Each pole of a fifteen-outlet power strip needs a conductor that feeds all its outlets from one end, with 10 A at 230 V. There are three poles in a unit and 20,000 units a year, so 60,000 pieces.

Count x in each row from its first contact's tail. The tails stand at 0, 24 and 48 mm, and this group repeats four times at a pitch of 102 mm, up to 456 mm. Each tail has a 3.0 x 0.6 mm tip, the 3.0 along x, above 4.8 mm wide shoulders that carry the conductor. The tip sticks out 2.4 mm and is soldered from above. Across the unit the three rows of tails lie at y = -8.8 (neutral), 1.8 (earth) and 8.8 mm (line). The earth row stands 4 mm nearer the low-x end than the other two. Bare conductors of different poles should stay 3 mm apart.

The feed wire arrives at the low-x end with a standard 6.3 x 0.8 mm push-on receptacle, which has a detent.

Making the whole strip 6.3 x 0.8 mm turns its end into the push-on tab, so no separate terminal is needed. It is tinned copper, pierced and parted from coil slit to width, and flat throughout. The tab has chamfered corners and a 1.7 mm hole for the detent.

Fifteen slots of 4.0 x 1.3 mm take the tips, with 0.5 mm of play each way along the strip and 0.35 mm across. Beside a slot 4.0 mm² of copper remains, so 10 A makes 2.5 A/mm²; at the detent hole it is 2.7.

Slots on the centreline would leave only 0.7 mm between earth and line. I put them 1.4 mm off centre and turn the line's strip over. The gaps become 4.3 and 3.5 mm, and one piece still serves all three poles. The strip is 474 mm long: it starts 13 mm before the first tail and ends 5 mm after the last.

CAD program (CadQuery, mm):

```python
"""Bus strip. The first tail is at x = -186, and y = 0 is the strip's own centreline."""

import cadquery as cq

LEAF_T = 0.6
TIP_W = 3
MODULES, MODULE_PITCH, FIRST_MODULE_X, OUTLET_PITCH = 5, 102, -162, 24
MODULE_XS = [FIRST_MODULE_X + i * MODULE_PITCH for i in range(MODULES)]
OUTLET_XS = (-OUTLET_PITCH, 0, OUTLET_PITCH)
TAB_W = 6.3
TAB_T = 0.8
TAB_TIP, TAB_HOLE, TAB_HOLE_BACK = 1, 1.7, 4
TAIL_SLOT_L, TAIL_SLOT_W, TAIL_SLOT_Y = TIP_W + 1, LEAF_T + 0.7, 1.4  # off centre, to keep the strips 3.5 apart
TAIL_XS = [module + outlet for module in MODULE_XS for outlet in OUTLET_XS]
STRIP_START, STRIP_END = TAIL_XS[0] - 13, TAIL_XS[-1] + 5

strip = (
    cq.Workplane("XY", origin=(STRIP_START, 0, 0))
    .box(STRIP_END - STRIP_START, TAB_W, TAB_T, centered=(False, True, True))
    .edges("|Z")
    .chamfer(TAB_TIP)
    .faces(">Z")
    .workplane(origin=(STRIP_START + TAB_HOLE_BACK, 0, 0))  # for the terminal's detent
    .hole(TAB_HOLE)
)

tail_slots = (
    cq.Workplane("XY")
    .pushPoints([(x, TAIL_SLOT_Y) for x in TAIL_XS])
    .box(TAIL_SLOT_L, TAIL_SLOT_W, 2 * TAB_T)
    .edges("|Z")
    .fillet(TAB_T / 2)
)

result = strip.cut(tail_slots)
```
